The robot charges through a row of contacts at its back, 10 mm apart, and this is the single contact. Sprung pins on the charger press on its front. It carries up to 30 A at 24 V.

It sits in a plastic web 3 mm thick, in a 5 mm hole. Measure from the web's front face. The block's mouth lies 9 mm in front, and the contact must stay behind it. The robot's rear panel ends 13 mm behind. The lead's ring terminal, for M4 and 1 mm thick, must be bolted on beyond that, and it must be possible to undo it without loosening the contact. A moving belt's edge passes 21 mm behind. Dry indoor air, thousands of dockings. We use 20,000 a year.

Free-cutting brass conducts well enough for 30 A and turns quickly. Nickel plating keeps the face from tarnishing.

The head is 7 mm across and stands 6 mm out of the web, so it ends 3 mm inside the mouth. Neighbouring heads keep 3 mm between them. Behind the head, a knurled neck, 5.3 mm over its crests, enters the 5 mm hole over 2.5 mm, to stop the contact turning while its nuts are tightened. It bites 0.15 mm a side. A neck of 5.06 mm would bite only 0.03 mm a side, and a moulded hole that comes out 0.06 mm too wide would leave it no bite at all; in that hole, this one still bites 0.12 mm. A chamfer down to 4.8 mm at the neck's rear end starts it straight in the hole.

The rest is an M4 shank. A 0.8 mm washer and a 12 mm long nut clamp the contact in the web and bring the terminal's seat to 15.8 mm, past the panel. The terminal and a 2 mm thin nut end at 18.8 mm. The shank stops at 19.5, which leaves 1.5 mm to the belt. At 30 A, the thread's 8.8 mm² carries 3.4 A/mm².

CAD program (CadQuery, mm):

```python
"""Charging contact. Its front points to +Z, and the web's front face lies at z = 11. Knurl and thread are drawn plain."""

import cadquery as cq

CHARGER_WEB = (8, 11)
CONTACT_D = 4
CONTACT_NECK = (5, 8.5)  # the web's hole, and where the neck ends
KNURL_BITE = 0.15  # a side, at the knurl's crests
CONTACT_NUT = 12
LUG_SEAT = CHARGER_WEB[0] - 0.8 - CONTACT_NUT
CONTACT_HEAD = [(2.5, 17), (3.5, 16), (3.5, CHARGER_WEB[1])]
CONTACT_SHANK = [
    (CONTACT_D / 2 - 0.5, LUG_SEAT - 3.7),
    (CONTACT_D / 2, LUG_SEAT - 3.2),
    (CONTACT_D / 2, CONTACT_NECK[1]),
    (CONTACT_NECK[0] / 2 - 0.1, CONTACT_NECK[1]),
    (CONTACT_NECK[0] / 2 + KNURL_BITE, CONTACT_NECK[1] + 0.25),
    (CONTACT_NECK[0] / 2 + KNURL_BITE, CHARGER_WEB[1]),
]

result = (
    cq.Workplane("XZ")
    .polyline([(0, CONTACT_HEAD[0][1]), *CONTACT_HEAD, *CONTACT_SHANK[::-1], (0, CONTACT_SHANK[0][1])])
    .close()
    .revolve(360, (0, 0), (0, 1))
)
```
